A robot's wrist fork is open on both sides, with a belt drive on one and cables on the other. Each side needs a cover; with two on each arm, that makes 800 a year.
- Datum: the wrist's bending axis, x along the forearm.
- The fork's side face is round at the front, 41 mm in radius, and widens to 104 mm high where it ends at x = 223.5. Both sides are alike.
- M3 threads, 6 mm deep: (-37.5, 0), (33, ±39.5), (121, ±45), (210, ±47).
- A flat gasket, 1 mm when squeezed, lies on the face.
- Belt and pulleys stand up to 12 mm out of the face, from x = -18 to 138, within ±18 mm. A bearing cap round the axis is 34 mm in radius and 3 mm high, with a flat at x = -32; its screw heads stand 6 mm out.
- On the other side, cables stand up to 10.5 mm out of the face, and loop round the axis within 35 mm of it, but no further forward than x = -27. At x = 82 they keep within ±11 mm. An earth screw at (84, -27) stands 5 mm out.
- The forearm begins at x = 224, and stands 17 mm out of the face.
- Users clip a hose on at x = 82, z = ±23, with M3 screws.
- Knocks, swarf and coolant mist, IP54.

One shape that is symmetrical about the forearm's centre line fits both sides, so one pattern makes all 800. I sand cast it in A356 on a core, face the joint, drill it, tumble it and paint it. The metal withstands knocks and stays flat between screws that stand up to 94 mm apart.

The cover is 16 mm high with a wall of 3.5 mm. Its ceiling is then 12.5 mm above the joint, and with the gasket's 1 mm the pulleys have 1.5 mm to spare.

The long sides and the round front curve in by 8 mm towards the top. The rear end is straight, with draft so that the pattern draws. It stands 0.5 mm from the forearm, and a sand casting of this length varies by about 1 mm either way. A stop at this end would put all of that on the front screw, which has only 1.1 mm of metal in front of its hole and 1.2 mm between its counterbore and the inside. So the casting is centred lengthwise when the screw holes are drilled, and where this end then stands more than 13.5 mm behind the last holes, it is ground back before tumbling.

Each of the seven screws goes through a boss, so tightening doesn't bend the wall. The heads are sunk 6 mm and bear 10 mm above the joint. At the front screw the counterbore opens through the round side, and the head stands about 1 mm out of the curve there, still inside the fork's edge. The two hose-clip threads are blind, in bosses of their own that end beside the belt, so no coolant gets in there.

CAD program (FreeCAD, mm):

```python
"""Wrist cover. The wrist's bending axis is z, which points outward from the joint at z = 0, 1 mm off the fork's face; x runs along the forearm, and y is the brief's z."""

import math
import FreeCAD as App
import Part
from FreeCAD import Vector

STOCK = 2
DRAFT = 1.3
SLOPE = math.tan(math.radians(DRAFT))
M, PITCH, CLEAR, SINK = 3, 0.5, 3.4, 6  # the M3 screws
COVER_WALL = 3.5
FOREARM_H = 104
FORK_SEAM = 224
SEAM = 1
EAR_R = 41
FORK_EDGE = [(33, 44.5), (121, 50), (FORK_SEAM, 52)]  # distance from the wrist centre, half height
WRIST_COVER_ROWS = [(0, -2), (0.1, 2), (0.2, 6), (0.5, 10), (2, 13.3), (4.6, 15.3), (8, 16)]
WRIST_COVER_SPOTS = [(-37.5, 0)] + [(x, s * y) for s in (1, -1) for x, y in ((33, 39.5), (121, 45), (210, 47))]
WRIST_COVER_HOLES, WRIST_COVER_SEAT = [(82, 23), (82, -23)], 10
TAP_RUNOUT = 2.5


def polar(radius, angle):
    return radius * math.cos(math.radians(angle)), radius * math.sin(math.radians(angle))


def outward(solid, x, y):
    """Turns a round solid about its axis at (x, y), so that its seam lies towards the cover's edge."""
    return solid.rotated(Vector(x, y, 0), Vector(0, 0, 1), math.copysign(90, y) if y else 180)


def boss(top, d, height, x, y):
    """A round boss that hangs down from the height top, with draft."""
    cone = Part.makeCone(d / 2, d / 2 + 1.5 * SLOPE * height, height, Vector(x, y, top - height))
    return outward(cone, x, y)


def hole(d, bottom, top, x, y):
    return outward(Part.makeCylinder(d / 2, top - bottom, Vector(x, y, bottom)), x, y)


FORK_END = FORK_SEAM - SEAM / 2


def fork_shape(inset, back, z):
    """The fork from the side, as a wire at the height z."""
    r, end = EAR_R - inset, FORK_END - back
    edge = [polar(r, 96)] + [(x, h - inset) for x, h in FORK_EDGE[:-1]] + [(end, FORK_EDGE[-1][1] - inset)]
    splines = []
    for s in (1, -1):
        spline = Part.BSplineCurve()
        spline.interpolate(
            Points=[Vector(x, s * y, z) for x, y in edge],
            InitialTangent=Vector(*polar(1, 6 * s), 0),
            FinalTangent=Vector(1, 0, 0),
        )
        splines.append(spline.toShape())
    arc = Part.Arc(Vector(*polar(r, 96), z), Vector(-r, 0, z), Vector(*polar(r, -96), z)).toShape()
    line = Part.LineSegment(Vector(end, -edge[-1][1], z), Vector(end, edge[-1][1], z)).toShape()
    return Part.Wire([arc, splines[1], line, splines[0]])


def domed(rows, wall=0):
    """A cover's body: fork_shape lofted through rows of (inset, height). With wall: the room inside it."""
    if wall:
        ways = [Vector(b[0] - a[0], b[1] - a[1], 0).normalize() for a, b in zip(rows[:1] + rows, rows[1:] + rows[-1:])]
        rows = [(inset + wall * way.y, z - wall * way.x) for (inset, z), way in zip(rows, ways)][:-1] + [(rows[-1][0] + wall / 2, rows[-1][1] - wall)]
        rows = [(rows[0][0], rows[0][1] - 1), *rows[2:]]
    wires = [fork_shape(inset + SLOPE * z, wall + SLOPE * z, z) for inset, z in rows]
    return Part.makeLoft(wires, True, bool(wall), False, 8)


WRIST_COVER_H = WRIST_COVER_ROWS[-1][1]

# The inside of the cover, with a boss at each screw and under each blind hole
room = domed(WRIST_COVER_ROWS, COVER_WALL).removeSplitter()
for x, y in WRIST_COVER_SPOTS:
    room = room.cut(boss(WRIST_COVER_H, 7.5, WRIST_COVER_H + STOCK + 2, x, y))
for x, y in WRIST_COVER_HOLES:
    room = room.cut(boss(WRIST_COVER_H, 8, 9, x, y))

cover = domed(WRIST_COVER_ROWS).cut(room)

# joint face
cover = cover.cut(Part.makeBox(FORK_END + EAR_R + 4, FOREARM_H + 4, 5, Vector(-EAR_R - 2, -FOREARM_H / 2 - 2, -5)))

# cover screws, counterbored
for x, y in WRIST_COVER_SPOTS:
    cover = cover.cut(hole(SINK, WRIST_COVER_SEAT, WRIST_COVER_H + 1, x, y))
    cover = cover.cut(hole(CLEAR, -1, WRIST_COVER_SEAT + 1, x, y))

# holes for hose clips
for x, y in WRIST_COVER_HOLES:
    cover = cover.cut(hole(M, WRIST_COVER_H - 5, WRIST_COVER_H + 1, x, y))
    cover = cover.cut(hole(M - PITCH, WRIST_COVER_H - 5 - TAP_RUNOUT * PITCH, WRIST_COVER_H + 1, x, y))

result = cover
Part.show(result)
```
